- Intermediate shaft of a two-speed drill gearbox: about 3,450 rpm, 5 Nm in low gear. 2,000 a year, in grease.
- Heights in mm from the top of the lower thrust washer.
- Needle bearings without inner rings, bore 10: −11.2 to −1.2 and 50.2 to 60.2. Upper thrust washer: 49 to 50.
- Driving wheel, fixed on the shaft: bore 12, 38 to 48.8, key 4 × 4 × 8 centred at 43.4.
- A second shaft, 33 away, carries a sliding pair of wheels, module 1, 25 degrees. The 53-tooth wheel (shift −0.5, tip radius 27) meshes at 1 to 11. The 45-tooth wheel (no shift) meshes at 31 to 37.
- The 53-tooth wheel slides up as far as 28, past this shaft.

At 33 mm and module 1 each pair has 66 teeth, so this shaft needs pinions of 13 and 21. The small one has a root of only 11.5 mm, too little for a bore and a key, so both are cut in one piece with the shaft. A shift of +0.5 matches its wheel and thickens its roots.

The neck between them is 11.4 mm. The big wheel slides past it with 0.3 mm to spare, and the hob can run out over it.

In low gear the small pinion carries 5 Nm / 6.5 mm, or about 770 N, 12 mm from the lower bearing's middle. Square to the flank that is about 850 N, which bends its root section to about 55 MPa before notches.

The needles run directly on the 9.99 mm journals, so these must be hard and ground. Case-hardened 16MnCr5 gives that, and hard teeth over a tough core. The wheel's seat is 12.02 mm, a light press, with the key to carry torque.

The part in CadQuery (millimetres):

```python
"""First shaft. The top of the lower thrust washer, height 0 in the brief, is at z = 31 here."""

import math
import cadquery as cq

SIDES = (-1, 1)


def polar(radius, angle):
    return radius * math.cos(math.radians(angle)), radius * math.sin(math.radians(angle))


def slope(angle):
    return math.tan(math.radians(angle))


LOW_PINION = (1, 13, 0.5, 25)
HIGH_PINION = (1, 21, 0, 25)
BACKLASH, TOPPING = 0.06, 0.15  # in modules; a shifted pinion is topped, to keep a land on its tips
LOW_FACE = 10
HIGH_FACE = 6
SHAFT_L = 91
JOURNAL = 11
SHOULDER = 79.8
LOW_Z = 32
WHEEL_Z = 69
NEEDLE = (10, 14, 10)
FIRST_RISE = 20  # z of the shaft's lower end; its lower bearing sits right under the small pinion


def turned(outside):
    """A solid about z from (diameter, z) points, upward."""
    points = [(0, outside[0][1]), *[(d / 2, z) for d, z in outside], (0, outside[-1][1])]
    return cq.Workplane("XZ").polyline(points).close().revolve(360, (0, 0, 0), (0, 1, 0))


def steps(*rows, start=0, edge=0.5):
    """(diameter, z) points of cylinders (diameter, top), with chamfers on their free corners."""
    points = []
    for k, (d, top) in enumerate(rows):
        free = [not 0 <= j < len(rows) or d - rows[j][0] > 2.5 * edge for j in (k - 1, k + 1)]
        points += [(d - 2 * edge, start), (d, start + edge)] if free[0] else [(d, start)]
        points += [(d, top - edge), (d - 2 * edge, top)] if free[1] else [(d, top)]
        start = top
    return points


def tip_d(gear):
    m, z, shift, _ = gear
    return m * (z + 2 + 2 * shift - 2 * TOPPING * (shift > 0))


def tooth_gaps(gear, low, high):
    """What a hob takes from a blank: involute gaps, with a tooth on +x."""
    m, z, shift, angle = gear
    base, root, tip = m * z / 2 * math.cos(math.radians(angle)), m * (z / 2 - 1.25 + shift), tip_d(gear) / 2 + 0.05
    involute = lambda a: math.degrees(math.tan(a) - a)
    half = lambda r: 180 / z - math.degrees((math.pi / 2 + 2 * shift * slope(angle) - BACKLASH) / z) - involute(math.radians(angle)) + involute(math.acos(min(base / r, 1)))
    foot = max(base, root + 0.25 * m)
    right, left = [[polar(r, s * half(r)) for r in (foot, (foot + tip) / 2, tip)] for s in SIDES]
    bottom = [polar(root, s * half(foot) * 0.7) for s in SIDES]
    gap = (
        cq.Workplane("XY", origin=(0, 0, low))
        .moveTo(*bottom[0])
        .lineTo(*right[0])
        .threePointArc(right[1], right[2])
        .lineTo(tip + m, 0)
        .lineTo(*left[2])
        .threePointArc(left[1], left[0])
        .lineTo(*bottom[1])
        .close()
        .extrude(high - low)
        .val()
    )
    return cq.Workplane("XY").polarArray(0, 180 / z, 360, z).eachpoint(lambda loc: gap.moved(loc))


def keyway(width, length, middle, floor):
    """A round-ended seat for a parallel key, on the +x side of a shaft."""
    return cq.Workplane("YZ", origin=(floor, 0, middle)).slot2D(length, width, 90).extrude(10)


JOURNAL_D = NEEDLE[0] - 0.01
WHEEL_SEAT = 12.02
LOW_TEETH = (FIRST_RISE + JOURNAL, LOW_Z + LOW_FACE)
HIGH_TEETH = (WHEEL_Z - HIGH_FACE - 1, WHEEL_Z)
FIRST_SHAFT = steps((JOURNAL_D, LOW_TEETH[0]), (tip_d(LOW_PINION), LOW_TEETH[1]), (11.4, HIGH_TEETH[0]), (tip_d(HIGH_PINION), WHEEL_Z), (WHEEL_SEAT, SHOULDER), (JOURNAL_D, SHAFT_L), start=FIRST_RISE, edge=0.3)
FIRST_KEY = (4, 8, WHEEL_Z + 5.4, 3.5)

result = (
    turned(FIRST_SHAFT)
    .cut(tooth_gaps(LOW_PINION, *LOW_TEETH))
    .cut(tooth_gaps(HIGH_PINION, *HIGH_TEETH))
    .cut(keyway(*FIRST_KEY))
)
```
